A fixed M8 inductive switch with a range of 1.5 to 2 mm has to report one chosen position of a gripper jaw, for about 6 mm of its 30 mm travel, and this part is what it senses. Measured from the jaw's underside and inner end, the part moves in a channel 12 mm wide and 13.3 mm high, from 47 to 90 mm along the jaw; beyond that an end wall leaves 4.5 mm of headroom out to 103 mm. The channel's corners have a radius of 3.5 mm in plan and 0.5 mm along the roof, also under the wall. An M4 spindle 10 mm up shifts it, and the switch looks up from 0.8 mm below the underside, meeting the jaw anywhere from 68 mm along (open) to 98 mm (closed). Loads are slight; 300 a year, in grease.

At the closed end the switch looks at the jaw under its end wall, where the spindle's nut cannot go. So the part is a nut with an arm that reaches under the wall.

An inductive switch senses steel well, and free-cutting 11SMnPb30 mills and taps easily. The part is cut on the end of a square bar and blackened.

The nut is 6 mm long, one and a half thread diameters. At 11.8 mm wide it fits the 12 mm channel, which keeps it from turning. The arm is 1.7 mm thick and 15 mm long, and ends in a foot 6 mm long that hangs 2.3 mm lower. With the foot 0.2 mm above the jaw's underside, its gap to the switch is 1 mm. The rest of the part is 3.3 mm away, out of range. The arm's top is then at 4.2 mm and passes under the wall with 0.3 mm to spare. Its long top edges are chamfered 0.3 mm. Sharp ones would have only 0.1 mm under the roof's radius, and with the nut against one side of the channel, one of them would catch by 0.04 mm. The chamfers start 3.9 mm up and the radius at 4 mm, so the arm clears it even there.

The part in CadQuery (millimetres):

```python
"""Switching cam. Y points up from the foot's underside, which is CAM_LIFT above the jaw's; z runs outward along the jaw from the nut's inner end."""

import cadquery as cq

EDGE = 0.5
FLAG_EDGE = 0.3  # chamfer of the arm's long top edges, which pass under the 0.5 radius along the channel's roof
SPINDLE_Z = 10
CAM_L, CAM_W, CAM_H, CAM_LIFT, FLAG_L, FLAG_T = 6, 11.8, 12.9, 0.2, 15, 1.7
TARGET_L, TARGET_H = 6, 2.3  # only this foot at the flag's tip comes into the switch's range, for 6 of the jaw's travel
SPINDLE_D = 4

below_arm = cq.Workplane("XY").box(CAM_W, TARGET_H, CAM_L + FLAG_L - TARGET_L, centered=(True, False, False))
above_arm = (
    cq.Workplane("XY", origin=(0, TARGET_H + FLAG_T, CAM_L))
    .box(CAM_W, CAM_H, FLAG_L, centered=(True, False, False))
)
# A square bar turned by 45 degrees chamfers each long top edge of the arm, up to the nut
edge_bars = (
    cq.Workplane("XY", origin=(0, 0, CAM_L))
    .pushPoints([(side * CAM_W / 2, TARGET_H + FLAG_T) for side in (-1, 1)])
    .polygon(4, 2 * FLAG_EDGE)
    .extrude(FLAG_L)
)

cam = (
    cq.Workplane("XY")
    .box(CAM_W, CAM_H, CAM_L + FLAG_L, centered=(True, False, False))
    .edges("|Z")
    .chamfer(EDGE)
    .cut(below_arm)
    .cut(above_arm)
    .cut(edge_bars)
    .copyWorkplane(cq.Workplane("XY", origin=(0, 0, CAM_L)))
    .pushPoints([(0, SPINDLE_Z - CAM_LIFT)])
    .hole(SPINDLE_D)
)

result = cam
```
